The rotating diodes of a generator's alternator are inspected through a window in the side of its round steel frame. Design the removable cover for this window, 200 a year.

Datum: the window's centre.

- **Frame:** outside radius 336 mm, 6 mm thick.
- **Window:** 105 mm along the shaft and 50° round the frame.
- **Threads:** two M6 in the frame, at 29° to either side of the centre, at mid-width.
- **Room:** a flange ring stands up from the frame 20 mm beyond one long edge of the window.
- **Behind the window:** diodes and bare terminals turn at 1,500 rpm, so the cover must need a tool to remove.
- **Air:** the alternator's fan sucks cooling air through the frame from its rear end. Little may leak in at the window.
- **Place:** inside an outdoor enclosure, sheltered from direct rain.

Air leakage decides the form: a flat plate would touch the round frame only along lines. This cover is a strip of 1.5 mm DC01, cut by laser and rolled to the frame's radius of 336 mm, so it lies on the steel all round the window. The fan's suction also pulls it inward.

It is 125 mm wide and spans 66°, about 390 mm round the curve. Along the shaft it laps the window by 10 mm each side, which leaves another 10 mm to the flange ring. Round the frame it laps by 8°, or 336 × 0.14 = 47 mm, because the screws sit there.

Two M6 screws in 6.6 mm holes are enough, since they draw the curved strip against the frame from both ends. Each hole lies midway between the window's edge and the cover's end, with about 23 mm either way. The screws need a spanner, which keeps hands away from the diodes.

The cover is powder coated.

The part in FreeCAD (millimetres):

```python
"""Diode cover.

The origin is on the shaft's axis, and x runs along the shaft toward the flange ring beside the window.
The window's centre, on the frame's outside, is at (977.5, -336, 0).
"""

import math
import FreeCAD as App
import Part
from FreeCAD import Vector

CLEAR = {4: 4.5, 5: 5.5, 6: 6.6, 8: 9, 10: 11, 12: 13.5, 16: 17.5}
SKIN = 1.5
SCREEN_LAP = 10
SHELL_ID = 660
SHELL_T = 6
SHELL_R = SHELL_ID / 2 + SHELL_T
DIODE_HATCH_X = (925, 1030)
DIODE_HATCH_ANGLE = 180
DIODE_COVER_SPAN = 66
DIODE_COVER_BOLTS = (DIODE_HATCH_ANGLE - 29, DIODE_HATCH_ANGLE + 29)


def polar(radius, angle):
    return radius * math.cos(math.radians(angle)), radius * math.sin(math.radians(angle))


def sector(x, inner, outer, middle, span):
    """A part of a ring, span degrees wide."""
    a, b = [[Vector(x, *polar(r, middle + k * span / 2)) for k in (-1, 0, 1)] for r in (inner, outer)]
    return Part.Face(Part.Wire([
        Part.Arc(b[0], b[1], b[2]).toShape(),
        Part.LineSegment(b[2], a[2]).toShape(),
        Part.Arc(a[2], a[1], a[0]).toShape(),
        Part.LineSegment(a[0], b[0]).toShape(),
    ]))


def radial_holes(angles, d, inner, outer, window):
    x = sum(window) / 2
    return [Part.makeCylinder(d / 2, outer - inner, Vector(x, *polar(inner, a)), Vector(0, *polar(1, a))) for a in angles]


start, end = DIODE_HATCH_X[0] - SCREEN_LAP, DIODE_HATCH_X[1] + SCREEN_LAP
cover = sector(start, SHELL_R, SHELL_R + SKIN, DIODE_HATCH_ANGLE, DIODE_COVER_SPAN).extrude(Vector(end - start, 0, 0))
cover = cover.cut(radial_holes(DIODE_COVER_BOLTS, CLEAR[6], SHELL_R - 1, SHELL_R + 3, DIODE_HATCH_X))

result = cover
Part.show(result)
```
